Design the shaft that rolls a robot's whole arm. Distances run from the outer face of its belt pulley, which takes 0 to 26 mm and has a 15 mm bore. Behind a 1 mm shim, a 15 x 28 x 7 mm bearing follows at 27 to 34 mm, and a 17 x 35 x 10 mm one, which must locate the shaft, at 277 to 287 mm. A 32 mm spacer and the arm's block, with a 17 mm bore, fill the rest up to 375 mm. Pulley and block are keyed and clamped from the ends. A loose ring with a 20.3 mm bore hangs at 39 to 49 mm, and an 8 mm cross pin at 53.6 mm must push its peg round. A proximity switch, 1 mm off a 20 mm shaft at 143 mm and with 2 mm of range, must mark one angle. Torque is up to 20 N m, with 16 N m of bending at the smaller bearing. Two a year.

The middle can stay as bought: 20 mm bright C45 bar suits the loose ring and the switch, so only the ends are turned, to 15 and 17 mm.

At the smaller bearing, 16 N m over the 15 mm section's 331 mm3 is 48 MPa, and 20 N m of torque adds 30 MPa of shear. Plain C45 carries that easily.

The shoulder at 277 mm locates the shaft: the end screw pulls block, spacer and inner ring against it. The shaft ends 0.5 mm short of the stack at both ends, so that the M6 end screws clamp the stack and not the shaft. Both keyseats are 5 mm wide, 20 mm long under the pulley and 32 mm under the block.

The cross pin's hole is reamed for a press fit. At 143 mm a relief 16 mm long and 4 mm deep covers half the circumference. There the gap grows to between 2.5 and 5 mm, beyond the switch's range, and one of its two edges marks the angle.

CAD program (CadQuery, mm):

```python
"""Roll shaft."""

import cadquery as cq

PITCH = {3: 0.5, 4: 0.7, 5: 0.8, 6: 1, 8: 1.25}  # ISO metric coarse
CORE = {3: 2.5, 4: 3.3, 5: 4.2, 6: 5, 8: 6.8}
LEAD_IN = 0.5  # chamfer on seats and shaft ends
SLIP = 0.02  # comes off a shaft that is pushed into a hub
TIGHT = 0.02  # comes off a seat that a bearing or a dowel is pressed into
END_GAP = 0.5  # a shaft ends this far short of its hub, so that the end screw clamps the stack
SHIM_T = 1
KEYS = {3: (1.8, 1.4), 4: (2.5, 1.8), 5: (3, 2.3)}  # DIN 6885: depth in the shaft, in the hub
BEARINGS = {6901: (12, 24, 6), 6902: (15, 28, 7), 7202: (15, 35, 11), 6803: (17, 26, 5), 6903: (17, 30, 7), 6003: (17, 35, 10)}
TUBE = 50
SLIDE_T = 8
SLIDE_X = TUBE + SLIDE_T
SEAT_DEEP = 2
RAIL_X = SLIDE_X - SEAT_DEEP
GUIDE_H = 28
BELT_W = 16
FLANGE_T = 1.5
PULLEY_L = BELT_W + 1 + 2 * FLANGE_T
DRIVE_HUB = (36, 6)
CARRIAGE_X = RAIL_X + GUIDE_H
CARRIAGE_T = 12
BEAM_X = CARRIAGE_X + CARRIAGE_T
BEAM_L = 590
RIB_T, RIBS_X = 12, (330, 440, BEAM_L - 12)  # the plates that hold the smaller bearing, the switch and the larger bearing
HOME_CAM_L, HOME_CAM_DEEP, HOME_CAM_R = 16, 4, 3.5  # a relief on the shaft; one of its edges marks the angle
DOG_D = 8
RING_T = 10
RING_PLAY = 0.3
RING_Z = RIB_T + RING_PLAY  # from the first plate's face, at 27 mm
SWING_X = 746
BLOCK_L = 56
ROLL_D = 20
ROLL_KEYS = (20, 32)
ROLL_PULLEY_X = BEAM_X + RIBS_X[0] - SHIM_T
ROLL_START = ROLL_PULLEY_X - DRIVE_HUB[1] - PULLEY_L
ROLL_L = SWING_X + BLOCK_L / 2 - END_GAP - ROLL_START
ROLL_SHOULDERS = (BEAM_X + RIBS_X[0] + BEARINGS[6902][2] - ROLL_START, BEAM_X + BEAM_L - BEARINGS[6003][2] - ROLL_START)
ROLL_KEYS_Z = (13, SWING_X - ROLL_START)
DOG_Z = BEAM_X + RIBS_X[0] + RING_Z + RING_T + RING_PLAY + DOG_D / 2 - ROLL_START
HOME_CAM_Z = BEAM_X + RIBS_X[1] + RIB_T / 2 - ROLL_START

ROLL_STEPS = [  # diameter, and the z at which it ends
    (BEARINGS[6902][0], ROLL_SHOULDERS[0]),
    (ROLL_D, ROLL_SHOULDERS[1]),
    (BEARINGS[6003][0], ROLL_SHOULDERS[1] + BEARINGS[6003][2] + 2),
    (BEARINGS[6003][0] - SLIP, ROLL_L),
]


def end_thread(z, way, m, depth):
    """A countersunk, tapped blind hole on the axis, from z up (way 1) or down (way -1)."""
    drill_r = CORE[m] / 2
    drilled = depth + 2.5 * PITCH[m]
    profile = [
        (0, 0),
        (m / 2 + 0.3, 0),
        (m / 2, 0.3),
        (m / 2, depth),
        (drill_r, depth),
        (drill_r, drilled),
        (0, drilled + 0.3 * CORE[m]),  # the drill's point
    ]
    return (
        cq.Workplane("XZ")
        .polyline([(r, z + way * h) for r, h in profile])
        .close()
        .revolve(360, (0, 0, 0), (0, 1, 0))
    )


def shaft_outline(start, steps):
    """Radius and z along the outside, with a lead-in at both ends."""
    points, z = [], start
    for d, end in steps:
        points += [(d / 2, z), (d / 2, end)]
        z = end
    (r0, z0), (r1, z1) = points[0], points[-1]
    return [(r0 - LEAD_IN, z0), (r0, z0 + LEAD_IN), *points[1:-1], (r1, z1 - LEAD_IN), (r1 - LEAD_IN, z1)]


shaft = (
    cq.Workplane("XZ")
    .polyline([(0, END_GAP), *shaft_outline(END_GAP, ROLL_STEPS), (0, ROLL_L)])
    .close()
    .revolve(360, (0, 0, 0), (0, 1, 0))
    .cut(end_thread(END_GAP, 1, 6, 13))
    .cut(end_thread(ROLL_L, -1, 6, 13))
)

# keyseats; they face +x
key_w = 5
for length, z, number in zip(ROLL_KEYS, ROLL_KEYS_Z, (6902, 6003)):
    keyseat = (
        cq.Workplane("YZ")
        .workplane(offset=BEARINGS[number][0] / 2 - KEYS[key_w][0])
        .center(0, z)
        .slot2D(length, key_w, 90)
        .extrude(key_w)
    )
    shaft = shaft.cut(keyseat)

# the home switch drops out over this flat and the notch at each side of it
flat = cq.Workplane("XY").box(2 * HOME_CAM_DEEP, ROLL_D, HOME_CAM_L).translate((ROLL_D / 2, 0, HOME_CAM_Z))
notches = (
    cq.Workplane("YZ")
    .pushPoints([(-ROLL_D / 2, HOME_CAM_Z), (ROLL_D / 2, HOME_CAM_Z)])
    .rect(2 * HOME_CAM_DEEP, HOME_CAM_L)
    .extrude(ROLL_D / 2)
    .edges("|X")
    .fillet(HOME_CAM_R)
)
dog_hole = cq.Workplane("XZ").center(0, DOG_Z).circle((DOG_D - TIGHT) / 2).extrude(ROLL_D, both=True)

result = shaft.cut(flat).cut(notches).cut(dog_hole)
```
